Four screws in the side lips of a shaker's tray hold a slotted rack and keep a loose mat from climbing out. 12,000 are used a year. Distances are measured inwards from the lip's outer face.

- The lip has a 4.2 mm hole with an M3 nut behind it, threaded from 1.4 to 3.8 mm.
- The mat's edge starts at 4.75 mm, just below the screw. The tip must reach over it by 2 mm or more, and free it within eight turns.
- Fingers alone tighten it.
- Outside the lip there is 7.75 mm before the moving tray would pass the machine's overall width.
- It gets wet with soap and 70% ethanol.

The mat decides the length. A 7 mm shank reaches 2.25 mm over its edge. At 0.5 mm a turn, five turns draw the tip clear.

Outside the lip the screw may take up 7.75 mm. I use 7.5: a neck 4.5 mm long, then a head 3 mm thick. The neck holds the head away from the lip, so fingers get round it. At 5 mm across it is wider than the lip's 4.2 mm hole, so it stops against the lip and always leaves the tip at the same reach.

The head is 8 mm across and knurled. That is only 1.6 times the neck, but cold heading would have to make the thin shank too. The blank for a rolled M3 thread is about 2.65 mm across. Neck and head would use up some 43 mm of such wire, 16 times its diameter, and two blows upset only about 4.5 times. From 5 mm wire the shank would have to lose 72% of its section, too much for 304 without annealing on the way, as it hardens fast. So each screw is turned from 8 mm bar. About two thirds of the bar goes to chips, but 12,000 screws take only some 80 kg a year, a short run for an automatic lathe. Thread and knurl are rolled, and 304 needs no plating against the cleaning fluids.

CAD program (CadQuery, mm):

```python
"""Thumb screw."""

import cadquery as cq

THUMB_L = 7
THUMB_HEAD_D, THUMB_HEAD_H, THUMB_NECK_D, THUMB_NECK_H = 8, 3, 5, 4.5


def turned(*points):
    """A solid of revolution about z, from (radius, z) corners."""
    return cq.Workplane("XZ").polyline(points).close().revolve(360, (0, 0), (0, 1))


head, neck, top = THUMB_HEAD_D / 2, THUMB_NECK_D / 2, THUMB_NECK_H + THUMB_HEAD_H

result = turned((0, -THUMB_L), (1.2, -THUMB_L), (1.5, 0.3 - THUMB_L), (1.5, 0), (neck, 0), (neck, THUMB_NECK_H), (head - 0.4, THUMB_NECK_H),
              (head, THUMB_NECK_H + 0.4), (head, top - 0.4), (head - 0.4, top), (0, top))  # M3; the head's rolled knurl is drawn plain
```
